This part holds the visible gear train of a toy robot. Datum: centre line (x), floor (z) and the shells' parting plane (depth, forward positive), in mm.

- Twenty gears, bore 5.25 narrowing to 5.13, hubs from depth −0.3 to 6.2, at (±12, 62.0), (±25.1, 46.7), (±12, 82.2), (0, 98.5), (±7.7, 112.8), (±32, 149.8), (±43.5, 138.4), (±45.8, 126.4), (±47.6, 114.3), (0, 174.1), (±14.2, 188.5).
- Chest wheel, bore 7: (0, 140.9). The front shell keeps it on.
- Input gear, bore 5.25, hub from depth −0.3 to 6.2, back of its teeth at 2: (0, 45.8). Its crown, 7.2 from the axis, is pushed back with 6 N and sideways with 17.
- Screw points: board (±15.5, 88.3), depth −7; back shell (±38.5, 150) and (0, 72.5), depth −9; gearbox (8, 39.5), depth −7.
- Gearbox slots, 3.9 × 1.8: x ±30, z 25.1, depth −1.25.
- 3 mm lamps: chest axis, (0, 203.8), (±45.6, 150.3), (±20.8, 72.3).
- Shells, walls 1.4, round the plate. Their screw bosses, 7.4 across, pass it at (±28.6, 188.5), (±27.6, 130.5), (±46, 101.5), (±29.3, 71), (±39.3, 30); their peg sockets, 3.9 across, at (0, 210.3), (±21.8, 205.2), (±37, 163.4), (±53.8, 103.8), (±24.8, 88).
- The twenty gears fit without tools. Tooling opens straight. 200,000 a year.

Twenty gears that fit without tools ask for snap posts, so the carrier is one ABS moulding: a 1.5 mm plate with everything standing on it.

Each post is 5 mm across, with two barbs at 5.8 mm. To pass the 5.13 mm end of a bore the barbs must close by 0.67 mm, and a 1.4 mm slit gives them room. The barbs start at depth 6.4, which leaves a hub 0.2 mm of play there. Windows through the plate let a straight-opening tool form their undersides.

The input gear's side load goes into a solid post with a screw pilot. A ring of 16.4 mm outside and 14 mm inside stands behind the crown, so the 6 N push goes straight into the plate and doesn't tilt the gear. The chest post is hollow for its lamp.

Bosses at the back reach the board, the shell and the gearbox. Two legs end in 3.6 mm tenons with tapered tips.

The model, in CadQuery:

```python
"""Gear carrier, drawn lying down: X across, Y up from the floor, Z the depth forward of the parting plane."""

import math
import cadquery as cq


def polar(centre, distance, angle):
    return centre[0] + distance * math.cos(math.radians(angle)), centre[1] + distance * math.sin(math.radians(angle))


def pair(*places):
    """Each place, and its mirror image across the centre line."""
    return [(way * x, z) for x, z in places for way in ((1, -1) if x else (1,))]


def whole(half):
    """A symmetric outline from its right half."""
    return [*half, *((-x, z) for x, z in reversed(half) if x)]


def oval(x, z, wide, high, full=2):
    """An outline round (x, z): an ellipse, or squarer as full rises."""
    ways = [polar((0, 0), 1, angle) for angle in range(0, 360, 45)]
    return [(x + wide / 2 * u / size, z + high / 2 * v / size) for u, v in ways for size in [(abs(u) ** full + abs(v) ** full) ** (1 / full)]]


WALL = 1.5  # the plate stays this and 0.5 more inside the figure's outline
THIN = 1.3  # inner mouldings
DRAFT = 1
FINE = 0.6  # draft in bores and on guides
PILOT = 1.8
WELL = 4.9
BOSS = 4.8
SHELL_SCREWS = pair((28.6, 188.5), (27.6, 130.5), (46, 101.5), (29.3, 71), (39.3, 30))  # where the shells' screw bosses pass the plate
CARRIER_SCREWS, CARRIER_BOSS_Y = pair((38.5, 150), (0, 72.5)), 9
PEGS = pair((0, 210.3), (21.8, 205.2), (37, 163.4), (53.8, 103.8), (24.8, 88))  # where the shells' peg sockets pass it
FORMS = {
    "head": whole([(0, 169.5), (12, 170), (22, 171.5), (28.5, 176), (31.5, 184), (32, 192), (30, 200.5), (24.5, 207), (15, 210.5), (0, 212)]),
    "neck": oval(0, 168, 29, 30, 4),
    "chest": whole([(0, 120.5), (14, 119), (24.5, 120.5), (31, 127.5), (34, 137.5), (33.5, 150), (31, 162), (25.5, 167), (14, 167.5), (0, 168)]),
    "waist": whole([(0, 88), (16, 89), (23, 95), (24.5, 104), (25, 113), (27, 122), (26.5, 132), (18, 139), (0, 140)]),
    "shoulder": [(33, 135.5), (41, 138.5), (48, 144), (50.5, 151), (48.5, 159.5), (42.5, 165), (35, 167), (27, 165), (21, 158), (20, 148), (24, 139)],
    "arm": [(46, 116), (53, 118), (55.5, 126), (54, 136.5), (51, 145.5), (45, 152), (38, 153.5), (32.5, 147), (33.5, 137), (36, 127.5), (38.5, 119)],
    "forearm": [(46, 101), (51, 97), (55.5, 99.5), (58, 108), (57.5, 117), (56, 125), (52, 127.5), (46, 128), (39.5, 128), (35.5, 124.5), (33.5, 116), (32, 109), (34, 105), (40, 104)],
    "hips": whole([(0, 32), (16, 33), (21, 41), (21, 70), (20, 95), (15, 104), (0, 105)]),
    "thigh": [(16, 52), (27, 53), (31.5, 60), (31, 71), (28, 85), (25, 99), (21.5, 108), (12, 110), (3, 106), (1, 96), (1.5, 80), (2, 66), (6, 55)],
    "boot": [(16, 15), (32, 16), (38.5, 21), (40, 34), (38.5, 50), (36, 63), (34, 73), (29, 78), (17, 78), (6, 77), (0, 70), (-2.5, 55), (-5, 36), (-4, 21), (3, 16)],
}
RIB_WIDE = 1.3
SMALL, MEDIUM, CHEST = 12, 20, 46
MESH_PLAY = 0.2
POST_D = 5
POST_SLIT = 1.4
BARB_D = 5.8
BARB_WIDE = 2.9
CHEST_POST_D = 6.7
CARRIER_FACE, CARRIER_BACK = -0.5, -2
TEETH_FOOT = 2
BARB_FOOT, BARB_TOP = 6.4, 8.4
ANKLE_Z = 45.8
TRAIN = {
    "knee": ("ankle", MEDIUM, 12, 1),
    "outer ankle": ("knee", MEDIUM, 25.1, -1),
    "thigh": ("knee", MEDIUM, 12, 1),
    "belt": ("thigh", MEDIUM, 0, 1),
    "waist": ("belt", SMALL, 7.7, 1),
    "chest": ("waist", CHEST, 0, 1),
    "shoulder": ("chest", MEDIUM, 32, 1),
    "upper arm": ("shoulder", SMALL, 43.5, -1),
    "elbow": ("upper arm", SMALL, 45.8, -1),
    "forearm": ("elbow", SMALL, 47.6, -1),
    "neck": ("chest", MEDIUM, 0, 1),
    "eye": ("neck", MEDIUM, 14.2, 1),
}


def display_gears():
    """Each display gear by name: its place and teeth."""
    gears = {"ankle": ((0, ANKLE_Z), MEDIUM)}
    for name, (driver, count, x, way) in TRAIN.items():
        for hand, sign in (("left ", -1), ("right ", 1)):
            at, mate_count = gears[driver if driver in gears else hand + driver]
            place = sign * x, at[1] + way * math.sqrt(((count + mate_count) / 2 + MESH_PLAY) ** 2 - (sign * x - at[0]) ** 2)
            gears.setdefault(hand + name if x else name, (place, count))
    return gears


GEARS = display_gears()
CHEST_AT = GEARS["chest"][0]
SNAP_POSTS = [at for name, (at, _) in GEARS.items() if name not in ("ankle", "chest")]
LAMPS = [(CHEST_AT, 7), ((0, 203.8), 4.2), *((at, CARRIER_BACK) for at in pair((45.6, 150.3), (20.8, 72.3)))]
LAMP_HOLE = 3.1
CARRIER_FOOT_Z, CARRIER_LEG_X, CARRIER_LEG_WIDE, TENON_WIDE = 35.2, 30, 6, 3.6
FORK_AT = (8, 39.5)
FORK_Y = 7
BOARD_Z = 86.8
BOARD_Y = 7
BOARD_HOLES = pair((15.5, 1.5))
BOARD_SCREWS = [(x, BOARD_Z + y) for x, y in BOARD_HOLES]
CASE_TOP = 25.1


def slope(angle):
    return math.tan(math.radians(angle))


def pins(places, d, start, end, draft=DRAFT):
    """Round features, d across at start and narrowing toward end."""
    high, way = abs(end - start), cq.Vector(0, 0, end - start)
    feet = [cq.Vector(x, z, start) for x, z in places]
    if not draft:
        return [cq.Solid.makeCylinder(d / 2, high, foot, way) for foot in feet]
    return [cq.Solid.makeCone(d / 2, d / 2 - high * slope(draft), high, foot, way) for foot in feet]


def blocks(places, wide, long, start, end, r=0, draft=DRAFT):
    """Rectangular features with corner radius r, wide x long at start and narrowing toward end."""
    sections = []
    for z, less in ((start, 0), (end, abs(end - start) * slope(draft))):
        section = cq.Sketch().rect(wide - 2 * less, long - 2 * less)
        if r:
            section = section.vertices().fillet(r - less)
        sections.append(section.moved(cq.Location(cq.Vector(0, 0, z))))
    block = cq.Workplane("XY").placeSketch(*sections).loft(ruled=True).val()
    return [block.moved(cq.Location(cq.Vector(x, z, 0))) for x, z in places]


def pilots(places, start, end):
    """Pilot holes for the tapping screws, with a lead-in at start."""
    d, lead = PILOT + 0.05, 0.225
    return pins(places, d, start, end, FINE) + pins(places, d + 2 * lead, start, start + math.copysign(lead + 0.15, end - start), 45)


def shrunk(outline, inset):
    """The corners of a closed outline, each moved inward by inset."""
    corners = [cq.Vector(x, z) for x, z in outline]
    sides = [b - a for a, b in zip(corners, [*corners[1:], corners[0]])]
    up = cq.Vector(0, 0, math.copysign(1, sum(p.cross(side).z for p, side in zip(corners, sides))))
    ways = [(a * (1 / a.Length**2) + b * (1 / b.Length**2)).normalized() for a, b in zip([sides[-1], *sides], sides)]
    return [p + up.cross(way) * inset for p, way in zip(corners, ways)]


def arcs(points, outline):
    """The smooth closed curve through points as cubic arcs of four poles, paced by the sides of outline."""
    count = len(points)
    spans = [math.dist(outline[k], outline[(k + 1) % count]) for k in range(count)]
    rates = [(points[(k + 1) % count] - points[k]) * (1 / spans[k]) for k in range(count)]
    ways = [(rates[k - 1] * spans[k] + rates[k] * spans[k - 1]) * (1 / (spans[k - 1] + spans[k])) for k in range(count)]
    return [[points[k], points[k] + ways[k] * (0.35 * spans[k]), points[n] - ways[n] * (0.35 * spans[k]), points[n]] for k in range(count) for n in [(k + 1) % count]]


def plate(outline, start=0, end=30, draft=DRAFT):
    """A straight-sided outline, which has its size at start and narrows toward end."""
    corners = [cq.Vector(x, z) for x, z in outline]
    way = math.copysign(1, sum(a.cross(b).z for a, b in zip(corners, [*corners[1:], corners[0]])))
    normals = [cq.Vector(0, 0, way).cross(b - a).normalized() for a, b in zip(corners, [*corners[1:], corners[0]])]
    moved = [p + (m + n) * (abs(end - start) * slope(draft) / (1 + m.dot(n))) for p, m, n in zip(corners, [normals[-1], *normals], normals)]
    return cq.Solid.makeLoft([cq.Wire.makePolygon([cq.Vector(p.x, p.y, z) for p in ring], close=True) for ring, z in ((corners, start), (moved, end))], True)


def rib(path, start=0, end=30):
    """A rib along a smooth line, RIB_WIDE at end and wider toward start."""
    line, count, wires = cq.Edge.makeSpline([cq.Vector(x, z) for x, z in path]), 3 * len(path), []
    for z in (start, end):
        more = (end - z) * slope(FINE)
        sides = []
        for way in (1, -1):
            points = [line.positionAt(k / count) + cq.Vector(0, 0, way).cross(line.tangentAt(k / count)) * (RIB_WIDE / 2 + more) + cq.Vector(0, 0, z) for k in range(count + 1)]
            points[0] = points[0] - line.tangentAt(0) * more
            points[-1] = points[-1] + line.tangentAt(1) * more
            sides.append(points[::way])
        flanks = [cq.Edge.makeSpline(side, parameters=[float(k) for k in range(count + 1)]) for side in sides]
        wires.append(cq.Wire.assembleEdges([flanks[0], cq.Edge.makeLine(sides[0][-1], sides[1][0]), flanks[1], cq.Edge.makeLine(sides[1][-1], sides[0][0])]))
    return cq.Solid.makeLoft(wires, True)


def twin(shape):
    """A feature that lies off the centre line and its mirror image, or a central one alone."""
    return [shape] if abs(shape.Center().x) < 1 else [shape, shape.mirror("YZ")]


def group(shapes):
    """Several features on one workplane."""
    return cq.Workplane("XY").add(list(shapes))


BROW = whole([(0, 185.3), (2, 185.3), (2.2, 193), (5.5, 198.5), (11, 200.9), (17.5, 200.7), (21.4, 198.5), (24.2, 195), (26, 196), (23, 200.5), (19, 203.8), (16.5, 206), (10, 207.8), (3, 207.8), (0, 207)])
BROW_ROOM = whole([(0, 187), (0.8, 187), (1, 193.5), (4.7, 199.6), (10.8, 202.2), (16.8, 202.2), (15.8, 204.8), (9.8, 206.5), (3.2, 206.5), (0, 205.9)])
CARRIER_RAILS = [[(19.5, 100), (21.5, 94.5), (22.5, 91.5)], [(25, 82.5), (25.5, 79), (26.5, 76)], [(30.5, 65.5), (31.5, 62), (32.5, 59)], [(38, 121), (37, 115), (36, 109.5)], [(40, 160.3), (43.3, 158), (45.3, 154)]]
BROW_HIGH, WAIST_BLOCKS, ANKLE_RING = 5.5, pair((18.8, 115.5)), 16.4


def barb_windows():
    """The windows through which the steel under each post's barbs comes"""
    return blocks([(x + way * (POST_D / 2 + 0.3), z) for x, z in SNAP_POSTS for way in (1, -1)], 2, BARB_WIDE + 0.3, CARRIER_BACK, BARB_FOOT, draft=FINE)


def snap_post():
    r, barb = POST_D / 2, BARB_D / 2
    return (
        cq.Workplane("XZ")  # two barbs, with a ramp for the gear's hub
        .polyline(whole([(0, BARB_FOOT), (barb + 0.3, BARB_FOOT), (r - 0.5, BARB_TOP), (0, BARB_TOP)]))
        .close()
        .extrude(BARB_WIDE / 2, both=True)
        .intersect(cq.Workplane("XY").circle(barb).extrude(2 * BARB_TOP))
        .union(group(pins([(0, 0)], POST_D, CARRIER_FACE, BARB_TOP - 0.4, FINE)))
        .cut(group(blocks([(0, 0)], POST_SLIT, 8, BARB_TOP, CARRIER_FACE, draft=FINE)))
    )


ankle = GEARS["ankle"][0]
thick = CARRIER_FACE - CARRIER_BACK

# the figure's outline, inside the shells
sides = []
for outline in FORMS.values():
    wire = cq.Wire.assembleEdges([cq.Edge.makeBezier(poles) for poles in arcs(shrunk(outline, WALL + 0.5), outline)])
    sides += twin(cq.Solid.extrudeLinear(wire, [], cq.Vector(0, 0, thick)))

# legs and their tenons
leg = (
    cq.Workplane("XY")
    .polyline(whole([(TENON_WIDE / 2 - 0.6, -2.6), (TENON_WIDE / 2, -1.6), (TENON_WIDE / 2, 0), (CARRIER_LEG_WIDE / 2, 0), (CARRIER_LEG_WIDE / 2, 12)]))
    .close()
    .extrude(thick)
)

figure = (
    cq.Workplane(obj=sides[0])
    .union(group(sides[1:]))
    .cut(cq.Workplane("XY").pushPoints([(0, CARRIER_FOOT_Z - 20)]).rect(100, 40).extrude(thick))
    .cut(cq.Workplane("XY").pushPoints(pair((46, 101))).rect(32, 11).extrude(thick))
    .cut(cq.Workplane("XY").pushPoints(SHELL_SCREWS).circle(WELL / 2 + 1.6).extrude(thick))
    .cut(cq.Workplane("XY").pushPoints(PEGS).circle(2.4).extrude(thick))
    .union(leg.translate((CARRIER_LEG_X, CASE_TOP, 0)))
    .union(leg.translate((-CARRIER_LEG_X, CASE_TOP, 0)))
)

# joins the arcs of the outline into smooth sides
profile = figure.faces("<Z").val().clean()
carrier = cq.Workplane(obj=cq.Solid.extrudeLinear(profile, cq.Vector(0, 0, thick))).translate((0, 0, CARRIER_BACK))

carrier = carrier.union(group([
    plate(BROW, CARRIER_FACE, BROW_HIGH),
    *blocks(WAIST_BLOCKS, 5.6, 7.5, CARRIER_FACE, 6, 0.6),
    *(side for path in CARRIER_RAILS for side in twin(rib(path, CARRIER_FACE, 4))),
]))
carrier = carrier.cut(group([plate(BROW_ROOM, CARRIER_BACK, BROW_HIGH - THIN), *blocks(WAIST_BLOCKS, 3.2, 5.1, CARRIER_BACK, 4.7)]))

# the brow's badge and studs
carrier = carrier.union(group([
    plate([polar(LAMPS[1][0], 3.2, angle) for angle in range(0, 360, 60)], BROW_HIGH, BROW_HIGH + 0.6, 20),
    *pins(pair((5.8, 205)), 2.6, BROW_HIGH, BROW_HIGH + 0.5, 30),
]))

# bears the ankle gear right behind its crown
ring = group(pins([ankle], ANKLE_RING, CARRIER_FACE, TEETH_FOOT - 0.05)).cut(group(pins([ankle], ANKLE_RING - 2.4, TEETH_FOOT, CARRIER_FACE)))
carrier = carrier.union(ring)

carrier = carrier.union(group(pins([FORK_AT], BOSS, CARRIER_BACK, -FORK_Y) + pins(BOARD_SCREWS, BOSS, CARRIER_BACK, -BOARD_Y)))
carrier = carrier.cut(group(pilots([FORK_AT], -FORK_Y, CARRIER_BACK + 0.3) + pilots(BOARD_SCREWS, -BOARD_Y, CARRIER_BACK + 0.4)))

post = snap_post().val()
carrier = carrier.union(group(post.moved(cq.Location(cq.Vector(x, z, 0))) for x, z in SNAP_POSTS))
carrier = carrier.cut(group(barb_windows()))

carrier = carrier.union(group(
    pins([ankle], POST_D, CARRIER_FACE, BARB_FOOT, FINE)
    + pins([CHEST_AT], CHEST_POST_D + 0.1, CARRIER_FACE, 8.3, FINE)
    + pins(CARRIER_SCREWS, BOSS, CARRIER_BACK, -CARRIER_BOSS_Y)
))
carrier = carrier.cut(group(
    pilots([ankle], BARB_FOOT, CARRIER_FACE)
    + pilots(CARRIER_SCREWS, -CARRIER_BOSS_Y, CARRIER_BACK)
    + pins([CHEST_AT], 4.4, CARRIER_BACK, LAMPS[0][1])
))
carrier = carrier.cut(group(hole for at, seat in LAMPS for hole in pins([at], LAMP_HOLE, seat, seat + 2, 0)))

result = carrier
```
